This part joins a folding crank to a jack's stem. Datum: the stem's axis, at the washer on which the part sits. The washer is 30 mm across; beyond its rim there is 3 mm of room below the datum. The stem is 16.85 mm across and 37 mm tall, with a cross hole for an M8 bolt 26 mm up. The crank is 13 mm bar. Its end lies parallel to that bolt, 19 mm in front of the stem's axis and 32 mm up, and must turn there. Lugs on this end, pinched from the bar once it lies in the part, have their outer faces 17.2 mm apart; squeezing them has to hold the crank where it is folded.

In use the crank's next leg runs forward and down at 45°, in a plane 31 mm left of the stem, and needs a rest. The knob's 234 mm radius brings 94 N·m of torque, and a hand leaning on it presses about 1.3 kN on the rest, 24 mm from the hinge. Outdoors; 30,000 a year.

One stamping can clamp the stem, hinge the crank and carry the rest, where a forging would still need its slot machined. It is 6 mm S355MC, bent to a 5 mm inside radius in a progressive die and zinc plated.

The strip wraps round the back of the stem with a 17.2 mm gap. The M8 bolt passes through both ears, and 94 N·m over the 23.2 mm between their middles is 4 kN a side. Tightening it also draws the ears onto the crank's lugs, which gives the friction that holds the fold.

Each ear closes right round the bar, with an 11 mm radius about a 13.3 mm hole. Both holes are drilled in line after bending.

The left ear runs on below into a channel and turns up as a claw, whose 45° edge lies under the crank's leg. The claw's root runs back to the stem's axis, to carry the 1.3 kN.

The part in FreeCAD (millimetres):

```python
"""Yoke. The right ear's lower edge lies at z = 0."""

import FreeCAD as App
import Part
from FreeCAD import Vector
from math import cos, radians, tan

YOKE_T, YOKE_R, YOKE_GAP, YOKE_CORNER, YOKE_HEEL = 6, 5, 17.2, 2.5, -9
CLAW_X, CLAW_H, CLAW_FRONT, CLAW_BACK, CLAW_R, CLAW_SINK = -36.6, 20, -31.5, -6, 6, 1
ROOT_BACK, ROOT_R, ROOT_TOP = 0, 3.5, 14  # the claw's root runs back to the stem, and sweeps up into the back
HINGE_Y, HINGE_UP, HINGE_HOLE = -19, 32, 13.3
EAR_R, EAR_FLAT = 11, 16
BOLT_HOLE = 8.2
BOLT_UP = 26
STEM_UP = 37
YOKE_W = YOKE_GAP + 2 * YOKE_T
EAR_FRONT, EAR_BACK, EAR_TOP, EAR_BOTTOM = HINGE_Y - EAR_R, YOKE_GAP / 2 - YOKE_R, HINGE_UP + EAR_R, YOKE_R + YOKE_T - CLAW_SINK
ROD_D = 13
DROP_ANGLE = 45
_drop = radians(DROP_ANGLE)
CLAW_TOE = HINGE_UP - (HINGE_Y - CLAW_FRONT) * tan(_drop) - ROD_D / 2 / cos(_drop)
EAR_CROWN = [(EAR_BACK, STEM_UP, 0), (EAR_FRONT + EAR_FLAT, EAR_TOP, EAR_R), (EAR_FRONT, EAR_TOP, EAR_R)]
RIGHT_EAR = [*EAR_CROWN, (EAR_FRONT, EAR_TOP - EAR_FLAT, EAR_R), (YOKE_HEEL, 0, YOKE_CORNER), (EAR_BACK, 0, 0)]
ROOT = [(ROOT_BACK, EAR_BOTTOM, 0), (ROOT_BACK, ROOT_TOP, ROOT_R), (EAR_BACK, ROOT_TOP, 0)]
LEFT_EAR = [*EAR_CROWN, (EAR_FRONT, EAR_TOP - EAR_FLAT, 0), (CLAW_FRONT, EAR_BOTTOM, 0), *ROOT]
CLAW = [(CLAW_FRONT, EAR_BOTTOM, 0), (CLAW_FRONT, CLAW_TOE, 0), (CLAW_FRONT + (CLAW_H - CLAW_TOE) / tan(_drop), CLAW_H, YOKE_CORNER), (CLAW_BACK, CLAW_H, CLAW_R), (CLAW_BACK, EAR_BOTTOM, 0)]

bends = YOKE_R + YOKE_T
channel = -CLAW_X - YOKE_GAP / 2


def round_edge(solid, middle, radius):
    """The solid with the straight edge round its midpoint filleted."""
    edges = [e for e in solid.Edges if e.CenterOfMass.distanceToPoint(middle) < 1e-4]
    return solid.makeFillet(radius, edges)


def plate(corners, x):
    """An upright plate with its corners (y, z, radius), from x to x + YOKE_T."""
    points = [Vector(x, y, z) for y, z, radius in corners]
    solid = Part.Face(Part.makePolygon([*points, points[0]])).extrude(Vector(YOKE_T, 0, 0))
    for y, z, radius in corners:
        if radius:
            solid = round_edge(solid, Vector(x + YOKE_T / 2, y, z), radius)
    return solid


def bar(size, radius, length):
    """An upright square bar round the z axis, with rounded corners."""
    box = Part.makeBox(size, size, length, Vector(-size / 2, -size / 2, 0))
    return box.makeFillet(radius, [e for e in box.Edges if e.BoundBox.ZLength > length / 2])


def tube(size, length):
    """A square tube with walls YOKE_T thick and rounded bends."""
    return bar(size, bends, length).cut(bar(size - 2 * YOKE_T, YOKE_R, length))


# the back, round the stem
back = tube(YOKE_W, STEM_UP).cut(
    Part.makeBox(YOKE_W, YOKE_W, STEM_UP, Vector(-YOKE_W / 2, EAR_BACK - YOKE_W, 0))
)
# its left half ends above the claw's root
below = Part.makeBox(YOKE_W, bends, ROOT_TOP, Vector(-YOKE_W, EAR_BACK, 0))
back = back.cut(round_edge(below, Vector(0, EAR_BACK + bends / 2, ROOT_TOP), YOKE_CORNER))

# the channel from the left ear to the claw
trough = tube(channel, ROOT_BACK - CLAW_FRONT)
trough.rotate(Vector(0, 0, 0), Vector(1, 0, 0), 90)
trough.translate(Vector(CLAW_X + channel / 2, ROOT_BACK, channel / 2 - CLAW_SINK))
trough = trough.cut(
    Part.makeBox(channel, ROOT_BACK - CLAW_FRONT, channel, Vector(CLAW_X, CLAW_FRONT, EAR_BOTTOM))
)
# its floor narrows toward the claw
corners = [(CLAW_X, CLAW_BACK), (CLAW_X + bends, CLAW_BACK), (-YOKE_GAP / 2 - bends, ROOT_BACK), (CLAW_X, ROOT_BACK)]
points = [Vector(x, y, -EAR_BOTTOM) for x, y in corners]
trough = trough.cut(
    Part.Face(Part.makePolygon([*points, points[0]])).extrude(Vector(0, 0, 2 * EAR_BOTTOM))
)

yoke = plate(RIGHT_EAR, YOKE_GAP / 2).multiFuse(
    [back, plate(LEFT_EAR, -YOKE_W / 2), trough, plate(CLAW, CLAW_X)]
)
for y, z, d in ((0, BOLT_UP, BOLT_HOLE), (HINGE_Y, HINGE_UP, HINGE_HOLE)):
    yoke = yoke.cut(Part.makeCylinder(d / 2, YOKE_W, Vector(-YOKE_W / 2, y, z), Vector(1, 0, 0)))

result = yoke.removeSplitter()
Part.show(result)
```
